A drone's 6.4 kg battery is pulled out and carried by its top. This part closes the case, holds the cells down and carries handle and switch. Datum: the cells' centre, level with the case's rim; y to the rear.

- Rim: 272 x 142 with 14 mm corners, centred at y = 32. Locating tongues stand 2.5 up along both sides and the rear, their outer faces 2.7 inside the rim's edge. The joint is permanent.
- Cells: 220 x 64, top at 18.5. A 21 mm foam pad on them must be squeezed to about 15.
- Connector in the case: 66 x 26, at y = 76.5, 17 high; it drags when the battery is pulled.
- Handle: 10 mm rod, ends 120 apart, M5 threads in them.
- Push button: M12 thread, 16 deep.
- The aircraft's tank stands at y = -42.5.
- Flame-retardant; rain, drops, gloves. 8,000 a year.

Cells under a lid call for a V0 plastic that takes a knock, so this is moulded in PC-ABS and welded to the case's rim.

The foam sets the height. With the lid 36 high and its wall 2.5, the ceiling lies at 33.5, and the pad is squeezed to 15. The wall also leaves 0.2 beside the case's tongues. They centre the lid from side to side for welding; fore and aft, the rear one only stops it from sliding forward, so the welding jig must hold it forward against that tongue. The sides have 2° of draft and the top edge a 9 mm chamfer. Core and cavity part in one straight pull.

The handle's holes, 5.5 wide, lie at y = 15. The cells' weight acts near y = 0 and the connector drags at 76.5; between the two, the battery comes up without tipping hard either way. Flanged screws from inside spread the lift over the plastic. The 0.25 gap round each screw lies right over the cells and would let rain in, so each rod end is bedded in neutral-cure silicone of a grade for polycarbonate before its screw is tightened.

The button's 12.2 hole is at (70, 60), behind the cells and beside the connector, where its 16 mm of depth is free.

The lid also carries a vent. Without one, sealed at 20 °C and warmed to 60 °C, the air inside would gain about 14 kPa, which is 500 N on the lid's 267 x 137 inside, and gas from a failing cell would add to it. A small membrane vent would let out the warmed air but not that gas: an 18 Ah cell can give off 20 litres or more within seconds. So the 40.3 hole at (-70, 60) takes a waterproof M40 battery-pack vent that breathes through a membrane and blows open at low pressure. Its ring seals on the flat top, and its nut is tightened from inside before the lid is welded. It blows upward, 45 mm behind the handle, so a battery that swells or grows hot must not be carried by hand. Whether the chosen vent is large enough must still be tried with a cell driven to failure.

The model, in build123d:

```python
"""Battery lid."""

from math import radians, tan
from build123d import *

BATTERY_WALL = 2.5
BATTERY_LID, BATTERY_LID_Y, BATTERY_LID_H = (272, 142), 32, 36
HANDLE_SPAN = 120
HANDLE_Y, BUTTON_AT = 15, (70, 60)  # the handle lies between the cells' weight and the plug's drag
VENT_AT, VENT_HOLE = (-70, 60), 40.3  # M40 battery-pack vent: lets out warmed air, and a failing cell's gas
CLEAR = {3: 3.4, 4: 4.5, 5: 5.5}
UP = (0, 0, 1)
DOWN = (0, 0, -1)
ALONG_X = (1, 0, 0)
BOTH = (-1, 1)
CUT = Mode.SUBTRACT


def level(z, x=0, y=0):
    return Plane((x, y, z), ALONG_X, UP)


def oblong(length, width, radius, plane=Plane.XY, inset=0):
    with BuildSketch(plane) as sketch:
        RectangleRounded(length - 2 * inset, width - 2 * inset, radius - inset)
    return sketch.sketch


def bosses(points, along, d, length, draft=0, mode=Mode.ADD):
    """Round bosses from the points; draft narrows them on their way."""
    with Locations(*[Plane(point, z_dir=along).location for point in points]):
        if draft:
            Cone(d / 2, d / 2 - length * tan(radians(draft)), length, align=(Align.CENTER, Align.CENTER, Align.MIN), mode=mode)
        else:
            Cylinder(d / 2, length, align=(Align.CENTER, Align.CENTER, Align.MIN), mode=mode)


def holes(points, along, d, depth, draft=0):
    bosses(points, along, d, depth, draft, CUT)


def battery_head(inset):
    with BuildPart() as head:
        extrude(oblong(*BATTERY_LID, 14, level(0, 0, BATTERY_LID_Y), inset), BATTERY_LID_H - inset, taper=2)
        chamfer(head.faces().sort_by(Axis.Z)[-1].edges(), 9 - 0.6 * inset)
    return head.part


with BuildPart() as lid:
    add(battery_head(0))
    add(battery_head(BATTERY_WALL), mode=CUT)
    holes([(k * HANDLE_SPAN / 2, HANDLE_Y, BATTERY_LID_H) for k in BOTH], DOWN, CLEAR[5], 4)  # sealed by silicone under the rod ends
    holes([(*BUTTON_AT, BATTERY_LID_H)], DOWN, 12.2, 4)
    holes([(*VENT_AT, BATTERY_LID_H)], DOWN, VENT_HOLE, 4)

result = lid.part
```
